We need the seal between a vacuum cabinet's door and its flat flange. It runs round an opening 301 mm wide and 345 mm high, with straight sides, arches of 440 mm radius and R15 corners.

Measure heights from the door's sealing face. The groove is 8.4 mm deep and lies 1.5 to 8.4 mm outside the opening. Beyond it the door's surface is set back 2 mm. The flange is smooth to 13 mm outside the opening, where screw holes begin.

Latched by hand, the door stands 1.4 mm off the flange. Vacuum then closes that gap completely, with the outside air pushing in. Pressing the door home may take at most 60 N at its free edge, on a dry flange. The seal works from 5 to 40 °C, and users pull it out for washing without tools. The order is for 3,000 a year.

A squeezed cord would need kilonewtons over 1.2 m of seal, so I let a lip bend. It stands 3.2 mm above the door's face: it folds 1.8 mm when the door is latched and the full 3.2 mm under vacuum, where the 2 mm setback gives it room.

The lip leans outward at about 38°, so outside air gets behind it and presses it onto the flange. It tapers from about 2.2 to 0.9 mm, which keeps the tip soft, and its tip lies 11 mm outside the opening, short of the screw holes. The closing force depends on dry friction and has to be measured.

The foot is 5.6 mm high. A barb on each side, 0.5 mm wider than the groove, grips without glue, so the seal can be pulled out.

Silicone of 50 Shore A stays supple over the whole temperature range. It is pressed as an endless ring, with the parting line at the barbs and away from the lip.

The model, in OpenSCAD:

```openscad
// Door gasket. A barbed foot that grips the groove, and a lip that leans toward the air, which presses it on.

$fn = 96;

MOUTH_W = 301;
MOUTH_H = 345;
ARCH_R = 440;
MOUTH_R = 15;
GROOVE_IN = 1.5;
GROOVE_OUT = 8.4;
GROOVE_DEEP = 8.4;
// barbed foot and lip, 50 Shore A
GASKET_H = 11.6;
GASKET_FOOT = 5.6;
GASKET_BARB_AT = 3.4;
GASKET_GRIP = 0.5;
// the lip lies low enough to slide on the dry flange, and folds clear of the door's face
LIP_ROOT = 4;
LIP_REACH = 11;
LIP_TIP = 0.8;
LIP_FLAT = 0.5;

// The outline of the opening: straight sides between two arches.
// Each station is [centre x, centre z, radius, angle] of the arc it lies on.
function mouth() =
    let (
        arch_z = MOUTH_H / 2 - ARCH_R,
        corner_x = MOUTH_W / 2 - MOUTH_R,
        turn = acos(corner_x / (ARCH_R - MOUTH_R)),  // where corner and arch meet
        corner_z = arch_z + (ARCH_R - MOUTH_R) * sin(turn),
        n = $fn / 4,
        upper = concat(
            [for (i = [0 : n]) [corner_x, corner_z, MOUTH_R, turn * i / n]],
            [for (i = [1 : $fn - 1]) [0, arch_z, ARCH_R, turn + (180 - 2 * turn) * i / $fn]],
            [for (i = [0 : n]) [-corner_x, corner_z, MOUTH_R, 180 - turn + turn * i / n]]
        )
    )
    concat(upper, [for (p = upper) [-p[0], -p[1], p[2], p[3] + 180]]);

// A section (distance outside the mouth, y) swept once round the opening.
module round_mouth(section) {
    path = mouth();
    n = len(path);
    m = len(section);
    polyhedron(
        points = [
            for (p = path, q = section)
                [p[0] + (p[2] + q[0]) * cos(p[3]), q[1], p[1] + (p[2] + q[0]) * sin(p[3])]
        ],
        faces = [
            for (i = [0 : n - 1], j = [0 : m - 1])
                let (i2 = (i + 1) % n, j2 = (j + 1) % m)
                [i * m + j, i2 * m + j, i2 * m + j2, i * m + j2]
        ],
        convexity = 6
    );
}

a = GROOVE_IN;
b = GROOVE_OUT;
barb = GASKET_BARB_AT - GROOVE_DEEP;
foot = GASKET_FOOT - GROOVE_DEEP;
tip = GASKET_H - GROOVE_DEEP;

round_mouth([
    [a, foot], [a, barb], [a - GASKET_GRIP, barb],
    [a + 0.3, -GROOVE_DEEP], [b - 0.3, -GROOVE_DEEP],
    [b + GASKET_GRIP, barb], [b, barb], [b, foot],
    [a + LIP_ROOT, foot], [LIP_REACH, tip - LIP_TIP],
    [LIP_REACH, tip], [LIP_REACH - LIP_FLAT, tip]
]);
```
